The hinge housing of a laboratory machine is open at the top and at the back, so that motor, spring and cables can be fitted. It needs a removable cover for both openings. Sizes in mm, from the housing's top and rear faces:

- The housing is 112 wide. Its top has a recess 109 wide, reaching 48 forward from the rear face, 2 deep, with front corners of 1.6 radius. Within 3.5 of the rear face the recess is 4 deep.
- The rear opening is 96 wide and runs down to the deck, whose edge lies 41 to 43.5 below the top and should be hidden too.
- Two M3 threads in the rear face, 103 apart, 11 below the top.
- The top should finish flush. A cable loop moves just beneath it.
- No load but a hand; wiped with ethanol and bleach.
- Quantity: 1,000 a year.

Two openings at right angles can be closed by one sheet with one bend. Aluminium 5052-H32 bends without cracking at an inside radius of one thickness. At 2 mm it fills the recess and lies flush.

The sheet is 108.6 mm wide and stops 0.2 mm short of the recess at both sides and in front, which leaves room for the powder coat. Its front corners follow the recess's 1.6 mm radius. The bend's inside radius falls where the recess is 4 mm deep, so the cap can seat fully.

The back leg lies on the housing's rear face and runs down 43.5 mm from the top, level with the deck's underside, so it hides the deck's edge. Two 3.4 mm holes take the screws, which are all that holds the cap. No edge needs forming on the cable's side, since the top stays flat. Laser and press brake need no tool of their own.

CAD program (FreeCAD, mm):

```python
"""Housing cap, in the machine's coordinates: the housing's top face lies at z = 154, its rear face at x = 125.5, and the front is toward -x."""

from math import sqrt

import FreeCAD as App
import Part
from FreeCAD import Vector

RIGHT, LEFT = -1, 1
SIDES = (RIGHT, LEFT)
SHEET = 2.5
THIN = 2
CLEAR = {3: 3.4, 4: 4.5}
TOP = 113
UNDER_DECK = TOP - SHEET
HOUSING_X = (76, 125.5)
HOUSING_Y = 56
HOUSING_TOP = 154
FORE = Vector(-1, 0, 0)
CAP_SCREWS = [(s * 51.5, 143) for s in SIDES]
CAP_HOLES = [Part.makeCylinder(CLEAR[3] / 2, 3, Vector(HOUSING_X[1] + THIN, *p), FORE) for p in CAP_SCREWS]


def bent(corner, legs, t, width):
    """Sheet bent once, inside radius t: its section on XZ, from the outer corner to both legs' ends."""
    x, z = corner
    x_end, z_end = legs
    dx, dz = [t * (1 if e > c else -1) for c, e in zip(corner, legs)]

    def point(u, v):
        return Vector(u, -width / 2, v)

    centre = point(x + 2 * dx, z + 2 * dz)
    to_bend = Vector(-dx, 0, -dz) * sqrt(0.5)
    outer = [point(x + 2 * dx, z), centre + to_bend * 2, point(x, z + 2 * dz)]
    inner = [point(x + dx, z + 2 * dz), centre + to_bend, point(x + 2 * dx, z + dz)]
    ends = [point(x, z_end), point(x + dx, z_end), point(x_end, z + dz), point(x_end, z)]
    section = Part.Wire([
        Part.makeLine(ends[3], outer[0]),
        Part.Arc(*outer).toShape(),
        Part.makeLine(outer[2], ends[0]),
        Part.makeLine(ends[0], ends[1]),
        Part.makeLine(ends[1], inner[0]),
        Part.Arc(*inner).toShape(),
        Part.makeLine(inner[2], ends[2]),
        Part.makeLine(ends[2], ends[3]),
    ])
    return Part.Face(section).extrude(Vector(0, width, 0))


front, half = HOUSING_X[0] + 1.7, HOUSING_Y - 1.7
cap = bent((HOUSING_X[1] + THIN, HOUSING_TOP), (front, UNDER_DECK), THIN, 2 * half)
front_corners = [
    e for e in cap.Edges
    if all(abs(v.X - front) < 1e-6 for v in e.Vertexes)
    and abs(e.Vertexes[0].Z - e.Vertexes[-1].Z) > 1e-6
]
cap = cap.makeFillet(1.6, front_corners)
result = cap.cut(CAP_HOLES)
Part.show(result)
```
